- One-piece, single-use store for 384 liquid samples; 300,000 a year.
- Datum: centre of the footprint, on the bench.
- Nest: base 127.76 x 85.48 mm, within 0.25. Flange 2.03 to 2.79 high, 1.27 or wider.
- Gripper: 20 N at mid-length of both long sides. The flange may rise there to 6.85, within 16 mm of centre.
- Pipettes: 24 x 16 V-bottomed wells, pitch 4.5, outermost centres at ±51.75 and ±33.75.
- Each well holds at least 0.30 ml to the brim.
- Film seals each mouth; a heater presses with 98 N. No cut surface may touch samples.
- An identical plate stacks on top, clear of the film, shifting 0.5 mm at most.
- Spun at 3,000 g with 0.30 ml per well, on a flat floor.
- -80 to 121 °C; DMSO, ethanol, bleach.
- At most 34 mm high and 110 g.
- The column 1 end must be recognisable.

Heat, DMSO and volume point to injection-moulded medical polypropylene, drawn in one straight pull.

- **Wells:** 3.65 mm square and 26.35 deep, tapering 0.25 degrees a side. They hold 0.319 ml and leave a 0.85 mm land for the film.
- **Floors:** grooves below follow the Vs, keeping about 0.7 mm between the ribs.
- **Border:** a hollow border saves mass. Sixteen ribs carry the block to a 1.5 mm skirt, because the 1.1 mm deck alone would yield in the centrifuge. Rib roots remain the spot to test.
- **Stacking:** a 1.2 mm recess takes the deck below with 0.25 mm of play a side. Well points sit 3.15 mm up, 1.15 clear of the rim beneath.
- **Handling:** hollow pads 6.7 mm high, each with a central rib, meet the gripper. Two cut skirt corners mark column 1.
- **Gates:** four dimpled bosses under the block keep the scars off the wetted faces.

The part in FreeCAD (millimetres):

```python
"""Plate."""

import math

import FreeCAD as App
import Part
from FreeCAD import Vector

DRAFT = 0.5  # where no other is named
LENGTH, WIDTH, HEIGHT = 127.76, 85.48, 30.2
FLANGE_H, FLANGE_R = 2.55, 2
CORNER_LAND, LAND_STEP = 12.7, 0.1  # a nest bears on the corners; the footprint lies midway up their step
PAD_L, PAD_H = 21, 6.7  # gripper pads, 6.85 high at most
SKIRT_L, SKIRT_W, SKIRT_R, SKIRT_DRAFT = 124.4, 82.2, 1.2, 2  # where it meets the flange
CUT_CORNER = 6.5  # at A1 and P1
EDGE_R, RIM_H, RIM_R = 0.25, 0.8, 0.5
WALL, ROOT_R = 1.1, 0.5  # deck, and top and ends of the pads
SKIRT_WALL = 1.5
COLUMNS, ROWS, PITCH = 24, 16, 4.5
WELL, DEPTH = 3.65, 26.35
WELL_R, WELL_DRAFT, V_ANGLE = 0.3, 0.25, 40  # polished, stripped pins; more draft would leave under 0.3 ml
FLOOR, POINT_FLAT, TIP_FLAT = 0.7, 0.5, 1  # the point of the V is blunt inside and outside
SIDE_RIBS, SIDE_RIB_PITCH = 5, 5 * PITCH
END_RIBS, END_RIB_PITCH = 3, 4 * PITCH
RIB = 1.5  # at the deck
GATES = [(i * SIDE_RIB_PITCH, j * END_RIB_PITCH) for i in (-1, 1) for j in (-1, 1)]
GATE_BOSS, DIMPLE_D, DIMPLE_H = 3, 2.2, 0.65
RECESS_H, STACK_PLAY, LEDGE_R = 1.2, 0.25, 0.3
RIM_ROOM, RIB_SLANT, ARCH_R = 2.2, 30, 1.5  # the ribs clear the rim of a like plate stacked below
DECK_Z = HEIGHT - RIM_H
CEILING_Z = DECK_Z - WALL
POINT_Z = HEIGHT - DEPTH
TIP_Z = POINT_Z - FLOOR
BLOCK_L = (COLUMNS + 1) * PITCH - WELL
BLOCK_W = (ROWS + 1) * PITCH - WELL
BASE_L, BASE_W = LENGTH + LAND_STEP, WIDTH + LAND_STEP
SIDE_L, SIDE_W = LENGTH - LAND_STEP, WIDTH - LAND_STEP


def rise(run, angle):
    return run * math.tan(math.radians(angle))


def spread(count, pitch):
    """Evenly spaced positions about the origin."""
    return [(i - (count - 1) / 2) * pitch for i in range(count)]


def edges_at(shape, z):
    """The edges that lie at one height."""
    return [e for e in shape.Edges if all(abs(v.Z - z) < 1e-4 for v in e.Vertexes)]


def corner_edges(shape):
    """The edges that run from the bottom to the top of a prism."""
    return [e for e in shape.Edges if abs(e.Vertexes[0].Z - e.Vertexes[-1].Z) > 1e-4]


def drafted(length, width, start, end, angle):
    """A prism that narrows from its plan at the height start to the height end."""
    inset = rise(abs(end - start), angle)
    x, y = length / 2, width / 2
    (z1, x1, y1), (z2, x2, y2) = sorted([(start, x, y), (end, x - inset, y - inset)])
    wedge = Part.makeWedge(-x1, z1, -y1, -y2, -x2, x1, z2, y1, y2, x2)
    return wedge.rotated(Vector(0, 0, 0), Vector(1, 0, 0), 90)


def rounded_outline(length, width, radius, z):
    x, y = length / 2 - radius, width / 2 - radius
    arcs = [
        Part.makeCircle(radius, Vector(i * x, j * y, z), Vector(0, 0, 1), turn, turn + 90)
        for i, j, turn in ((1, 1, 0), (-1, 1, 90), (-1, -1, 180), (1, -1, 270))
    ]
    edges = []
    for arc, following in zip(arcs, arcs[1:] + arcs[:1]):
        edges += [arc, Part.makeLine(arc.Vertexes[-1].Point, following.Vertexes[0].Point)]
    return Part.Wire(edges)


def drafted_rounded(length, width, radius, start, end):
    """A drafted prism on a rectangle with rounded corners."""
    inset = rise(end - start, DRAFT)
    bottom = rounded_outline(length, width, radius, start)
    top = rounded_outline(length - 2 * inset, width - 2 * inset, radius - inset, end)
    return Part.makeLoft([bottom, top], True, True)


def skirt_prism(start, end, inset=0):
    """A drafted prism on the skirt's outline at the top of the flange, with sharp corners."""
    prism = drafted(SKIRT_L - 2 * inset, SKIRT_W - 2 * inset, start, end, SKIRT_DRAFT)
    # two sides of a large square on its corner cut the corners at A1 and P1
    side = 2 * LENGTH
    tip = CUT_CORNER - (SKIRT_L + SKIRT_W) / 2
    square = drafted(side - 2 * inset, side - 2 * inset, start, end, SKIRT_DRAFT)
    square = square.rotated(Vector(0, 0, 0), Vector(0, 0, 1), 45)
    square = square.translated(Vector(tip + side / math.sqrt(2), 0, 0))
    return prism.common(square).Solids[0]


def outer_body():
    """Skirt, flange, pads and rim, before they are cored out."""
    flange = drafted_rounded(BASE_L, BASE_W, FLANGE_R, 0, FLANGE_H)
    flange = flange.cut(drafted(BASE_L - 2 * CORNER_LAND, 2 * BASE_W, 0, FLANGE_H, -DRAFT))
    flange = flange.cut(drafted(2 * BASE_L, BASE_W - 2 * CORNER_LAND, 0, FLANGE_H, -DRAFT))
    flange = flange.fuse(drafted_rounded(SIDE_L, SIDE_W, FLANGE_R, 0, FLANGE_H)).removeSplitter()

    skirt = skirt_prism(FLANGE_H, DECK_Z)
    skirt = skirt.makeFillet(SKIRT_R, corner_edges(skirt))

    # one half is rounded, then mirrored
    half = Part.makeBox(2 * LENGTH, WIDTH, 2 * HEIGHT, Vector(-LENGTH, 0, -HEIGHT))
    skirt = skirt.common(half).Solids[0]
    skirt = skirt.makeFillet(EDGE_R, [e for e in edges_at(skirt, DECK_Z) if e.CenterOfMass.y > 0.01])
    body = skirt.fuse(flange.common(half)).removeSplitter().Solids[0]
    ledge = [
        e
        for e in edges_at(body, FLANGE_H)
        if abs(e.CenterOfMass.x) < SKIRT_L / 2 + 0.01 and 0.01 < e.CenterOfMass.y < SKIRT_W / 2 + 0.01
    ]
    body = body.makeFillet(LEDGE_R, ledge)
    body = body.fuse(body.mirror(Vector(0, 0, 0), Vector(0, 1, 0))).removeSplitter()

    pads = drafted(PAD_L, SIDE_W, 0, PAD_H, DRAFT)
    rim = drafted_rounded(BLOCK_L, BLOCK_W, RIM_R, DECK_Z, HEIGHT)
    return body.fuse(pads).removeSplitter().fuse(rim).removeSplitter()


def well():
    """One well: a tapered square bore on a four-sided V; the corner radius runs on down its valleys."""
    shaft = drafted(WELL, WELL, HEIGHT, TIP_Z, WELL_DRAFT)
    funnel = drafted(POINT_FLAT, POINT_FLAT, POINT_Z, HEIGHT, V_ANGLE - 90)
    shaft, funnel = (solid.makeFillet(WELL_R, corner_edges(solid)) for solid in (shaft, funnel))
    return shaft.common(funnel)


def ribs():
    """Webs from skirt to skirt, down to the stacking recess."""
    side_rib = drafted(RIB, WIDTH, CEILING_Z, RECESS_H, DRAFT)
    end_rib = drafted(LENGTH, RIB, CEILING_Z, RECESS_H, DRAFT)
    webs = [side_rib.translated(Vector(x, 0, 0)) for x in spread(SIDE_RIBS, SIDE_RIB_PITCH)]
    webs += [end_rib.translated(Vector(0, y, 0)) for y in spread(END_RIBS, END_RIB_PITCH)]
    return webs[0].multiFuse(webs[1:]).removeSplitter()


def bays():
    """The gap between block and skirt, which the ribs divide; all roots are rounded."""
    inside = skirt_prism(RECESS_H, CEILING_Z, SKIRT_WALL - rise(FLANGE_H - RECESS_H, SKIRT_DRAFT))
    block = drafted(BLOCK_L, BLOCK_W, DECK_Z, RECESS_H, DRAFT)
    gap = inside.cut(block).cut(ribs())
    return [bay.makeFillet(ROOT_R, corner_edges(bay) + edges_at(bay, CEILING_Z)) for bay in gap.Solids]


def under_floors():
    """The room under the wells: V grooves both ways leave an even floor under each."""
    half = (PITCH - TIP_FLAT) / 2
    x_axis, y_axis = Vector(1, 0, 0), Vector(0, 1, 0)
    rooms = []
    for axis, side, count, along, across in (
        (x_axis, y_axis, COLUMNS, BLOCK_L, BLOCK_W),
        (y_axis, x_axis, ROWS, BLOCK_W, BLOCK_L),
    ):
        last, end = count * PITCH / 2 - half, along / 2 + RIM_ROOM
        eave = TIP_Z + rise(end - last, V_ANGLE)
        outline = [(-end, RECESS_H), (end, RECESS_H), (end, eave), (last, TIP_Z)]
        for middle in reversed(spread(count - 1, PITCH)):
            outline += [(middle + half, TIP_Z), (middle, TIP_Z + rise(half, V_ANGLE)), (middle - half, TIP_Z)]
        outline += [(-last, TIP_Z), (-end, eave)]
        reach = across / 2 + ROOT_R
        points = [axis * u + Vector(0, 0, z) - side * reach for u, z in outline]
        profile = Part.Face(Part.makePolygon(points + points[:1]))
        rooms.append(profile.extrude(side * (2 * reach)))
    return rooms[0].fuse(rooms[1])


def hollow():
    """The room under the plate: stacking recess, pad pockets, grooves and bays."""
    arch = drafted(BLOCK_L + 2 * RIM_ROOM, BLOCK_W + 2 * RIM_ROOM, RECESS_H, TIP_Z, RIB_SLANT)
    webs = ribs().cut(arch.makeFillet(ARCH_R, edges_at(arch, TIP_Z)))
    boss_r = GATE_BOSS / 2
    bosses = [
        Part.makeCone(boss_r - rise(GATE_BOSS, DRAFT), boss_r, GATE_BOSS, Vector(x, y, TIP_Z)) for x, y in GATES
    ]
    narrower = 2 * (rise(DECK_Z - RECESS_H - FLANGE_H, SKIRT_DRAFT) - STACK_PLAY)

    room = drafted_rounded(SKIRT_L - narrower, SKIRT_W - narrower, SKIRT_R, 0, RECESS_H)
    room = room.makeFillet(LEDGE_R, edges_at(room, RECESS_H))

    outer, inner = (SKIRT_W - narrower) / 2, (BLOCK_W + RIM_ROOM) / 2
    pocket = drafted(PAD_L - 2 * WALL, outer - inner, 0, PAD_H - WALL, DRAFT)
    pockets = [pocket.translated(Vector(0, i * (outer + inner) / 2, 0)) for i in (-1, 1)]

    room = room.multiFuse(pockets).removeSplitter()
    room = room.fuse(under_floors()).cut(webs).cut(bosses)
    return room.multiFuse(bays()).removeSplitter()


def wells():
    bore = well()
    return [bore.translated(Vector(x, y, 0)) for x in spread(COLUMNS, PITCH) for y in spread(ROWS, PITCH)]


body, room, bores = outer_body(), hollow(), wells()
dimples = [Part.makeCone(DIMPLE_D / 2, 0, DIMPLE_H, Vector(x, y, TIP_Z)) for x, y in GATES]

result = body.cut(room).cut(bores).cut(dimples)
Part.show(result)
```
